- Closes the underside of a paraffin blowlamp's pressure tank and forms the foot it stands on.
- Datum: tank axis and ground plane.
- Neighbour, tank wall: brass, 1 mm thick, inside radius 44.2 mm at 7 mm height, leaning inward 1.2 degrees going up. Below about 4.4 mm it flares outward at 30 degrees; its edge is centred at radius 46.3 mm, height 1.5 mm.
- Neighbour, fuel pipe: its lowest point is 13.6 mm high, 31 mm from the axis. It needs 2 to 5 mm of gap beneath it.
- Load: 2.8 bar inside in use, 5.6 bar at proof, with no lasting deformation.
- Must stay tight against paraffin for years, also if solder creeps.
- Stands on rough, damp floors.
- 20,000 a year.

The joint must carry 0.28 × 44/2 = 6.2 N per mm of rim at working pressure. I don't leave that to solder. The rim wraps the edge of the wall's flare and runs 2.7 mm back up its outer face, so the hem holds and the solder only seals. The rolled bead is also the standing ring.

The middle domes inward to 14.5 mm, which keeps it off the floor. Under the fuel pipe its upper face is at about 10.8 mm, leaving 2.7 mm. Pressure pushes on the convex side, so I check buckling: with a 133 mm dome radius and 1 mm sheet, 1.21 × 110,000 × (1/133)² × 0.2 gives about 15 bar.

It is drawn from C260 brass, which takes the draws and the tight roll. The rim leaves the press upright and is rolled over at assembly. Rolled that tight, this brass can crack in damp air with a trace of ammonia, so the closed tank is stress-relieved at 275 °C before the joint is soft-soldered. A 0.1 mm gap to the straight wall lets solder in.

The model, in CadQuery:

```python
"""Bottom. Laps the inside of the wall and is hemmed round its flare; until then the rim stands upright."""

import cadquery as cq
from math import cos, radians, sin, sqrt, tan

PLAY = 0.1  # solder gap between skirt and wall, on the radius
TANK_T = 1
TANK_R = 45.3
TANK_LEAN = 1.2
BEAD_AT, FLARE, FLARE_R, BEAD_LIP = 46.3, 30, 1, 2.7  # the bottom's rim is rolled tight round the flared foot of the wall
KNUCKLE_Z, BOTTOM_Z, BOTTOM_CORNER = 7, 14.5, 3  # inward dome
BEAD = cq.Vector(BEAD_AT, 1.5 * TANK_T)  # middle of the hem, in (r, z)


def upward(lean):
    """The direction up a wall that leans inward by an angle, in (r, z)."""
    return cq.Vector(-sin(radians(lean)), cos(radians(lean)))


UP_FLARE, OFF_FLARE = upward(FLARE), upward(FLARE - 90)
UP_WALL, OFF_WALL = upward(TANK_LEAN), upward(TANK_LEAN - 90)


def wall_r(z):
    return TANK_R - z * tan(radians(TANK_LEAN))


def crossing(a, along_a, b, along_b):
    return a + along_a * ((b - a).cross(along_b).z / along_a.cross(along_b).z)


closed = True

knuckle, under = cq.Vector(wall_r(KNUCKLE_Z) - TANK_T - PLAY, KNUCKLE_Z), BEAD - OFF_FLARE * (TANK_T / 2)

# centres of the dome and of the rounded corners
rise = BOTTOM_Z - KNUCKLE_Z
dome_r = (knuckle.x**2 + rise**2) / (2 * rise)
dome = cq.Vector(0, BOTTOM_Z - dome_r)
across = (knuckle - dome).dot(OFF_WALL) - BOTTOM_CORNER
corner = dome + OFF_WALL * across + UP_WALL * sqrt((dome_r - BOTTOM_CORNER) ** 2 - across**2)
off_dome = (corner - dome).normalized()
knee_r = FLARE_R + TANK_T
knee = crossing(knuckle + OFF_WALL * knee_r, UP_WALL, under + OFF_FLARE * knee_r, UP_FLARE)

lip_lean = FLARE if closed else 0
lip = BEAD_LIP if closed else BEAD_LIP + radians(FLARE) * TANK_T


def side(depth):
    """Ends of the lines and arcs of one side of the sheet, from the axis to the lip."""
    hem_r = TANK_T / 2 + depth
    hem_end = BEAD + upward(lip_lean - 90) * hem_r
    points = (
        cq.Vector(0, BOTTOM_Z - depth),
        corner + off_dome * (BOTTOM_CORNER - depth),
        corner + OFF_WALL * (BOTTOM_CORNER - depth),
        knee - OFF_WALL * (knee_r + depth),
        knee - OFF_FLARE * (knee_r + depth),
        BEAD - OFF_FLARE * hem_r,
        hem_end,
        hem_end + upward(lip_lean) * lip,
    )
    return [(p.x, p.y) for p in points]


top, dome_end, wall_top, wall_foot, flare_top, hem_start, hem_end, lip_end = side(0)
top_2, dome_end_2, wall_top_2, wall_foot_2, flare_top_2, hem_start_2, hem_end_2, lip_end_2 = side(TANK_T)
dome_middle = dome + (off_dome + cq.Vector(0, 1)).normalized() * dome_r

result = (
    cq.Workplane("XZ")
    .moveTo(*top)
    .threePointArc((dome_middle.x, dome_middle.y), dome_end)
    .tangentArcPoint(wall_top, relative=False)
    .lineTo(*wall_foot)
    .tangentArcPoint(flare_top, relative=False)
    .lineTo(*hem_start)
    .tangentArcPoint(hem_end, relative=False)
    .lineTo(*lip_end)
    .lineTo(*lip_end_2)
    .lineTo(*hem_end_2)
    .tangentArcPoint(hem_start_2, relative=False)
    .lineTo(*flare_top_2)
    .tangentArcPoint(wall_foot_2, relative=False)
    .lineTo(*wall_top_2)
    .tangentArcPoint(dome_end_2, relative=False)
    .tangentArcPoint(top_2, relative=False)
    .close()
    .revolve(360, (0, 0), (0, 1))
)
```
